The forks of a pallet stacker are inverted steel channels, open below. Each needs a closed front end that finds its way into a pallet. Datum: the channel's front end.

- Channel: 185 wide, 56 high, 6 thick; outer edges rounded to 14; top 88 above the floor. The end piece must continue it flush.
- Pallet opening: 227.5 wide, 100 high. Operators arrive up to 50 off centre.
- The channel ends 900 from the fork's heel, and the pallet is 1,200 deep. The fork must not stick out behind it.
- Load: 6.5 N per mm of length from the pallet, plus daily knocks against pallet blocks.
- Two per truck, 2,000 a year.

An end that gets knocked daily should have no seams at its nose. So it is one S355 shell: a laser-cut blank drawn over a punch, trimmed and butt welded to the channel. At 2,000 a year a simple punch pays against welding each tip from strips.

It repeats the channel's section at the joint: 185 x 56, 6 thick, edges rounded to 14 outside and 8 inside. The weld is flush, and the wall can be drawn.

From there the flanks leave in line with the channel and curve in over 250 to a nose of radius 50. The nose is 100 wide, which leaves 63 on each side of the opening, more than the 50 asked. The fork ends 50 short of the pallet's far side.

The lower edge rises by 20 toward the nose. The pallet's load bends the joint by 6.5 x 250² / 2 = 203 Nm, about 20 MPa.

The model, in build123d:

```python
"""Fork tip."""

import math
from build123d import *

DOWN = (0, 0, -1)
FORK_W = 185
FORK_H = 56
FORK_T = 6
FORK_BEND = 8
TIP_L, TIP_NOSE, TIP_H = 250, 50, 36


def sin(angle):
    return math.sin(math.radians(angle))


def cos(angle):
    return math.cos(math.radians(angle))


def outline(*points):
    """A closed outline through corners (x, y), or (x, y, radius) where they are rounded."""
    with BuildSketch() as sketch:
        Polygon(*[p[:2] for p in points], align=None)
        for p in points:
            if len(p) > 2:
                fillet(sketch.vertices().sort_by_distance((p[0], p[1], 0))[0], p[2])
    return sketch.sketch


def tip_plan(inset, run_on):
    """The tip from above: flanks that leave the channel tangent, and a round nose."""
    w, reach = FORK_W / 2, TIP_L - TIP_NOSE
    flank = (reach**2 + w**2 - TIP_NOSE**2) / (2 * (w - TIP_NOSE))
    a = math.degrees(math.asin(reach / (flank - TIP_NOSE)))
    x, y = reach + (TIP_NOSE - inset) * sin(a), (TIP_NOSE - inset) * cos(a)
    with BuildSketch() as plan:
        with BuildLine():
            Polyline((0, inset - w), (-run_on, inset - w), (-run_on, w - inset), (0, w - inset))
            RadiusArc((0, w - inset), (x, y), flank - inset)
            ThreePointArc((x, y), (TIP_L - inset, 0), (x, -y))
            RadiusArc((x, -y), (0, inset - w), flank - inset)
        make_face()
    return plan.sketch


def tip_body(inset, run_on=30, deep=FORK_H + 10):
    with BuildPart() as body:
        extrude(Pos(0, 0, -inset) * tip_plan(inset, run_on), amount=deep - inset, dir=DOWN)
        fillet([e for e in body.edges().group_by(Axis.Z)[-1] if e.center().X > 1 - run_on], FORK_BEND + FORK_T - inset)
    return body.part


with BuildPart() as tip:
    add(tip_body(0))
    add(tip_body(FORK_T), mode=Mode.SUBTRACT)
    extrude(Plane.XZ * outline((0, 1), (0, -FORK_H), (TIP_L + 1, -TIP_H), (TIP_L + 1, 1)), amount=FORK_W, both=True, mode=Mode.INTERSECT)

result = tip.part
```
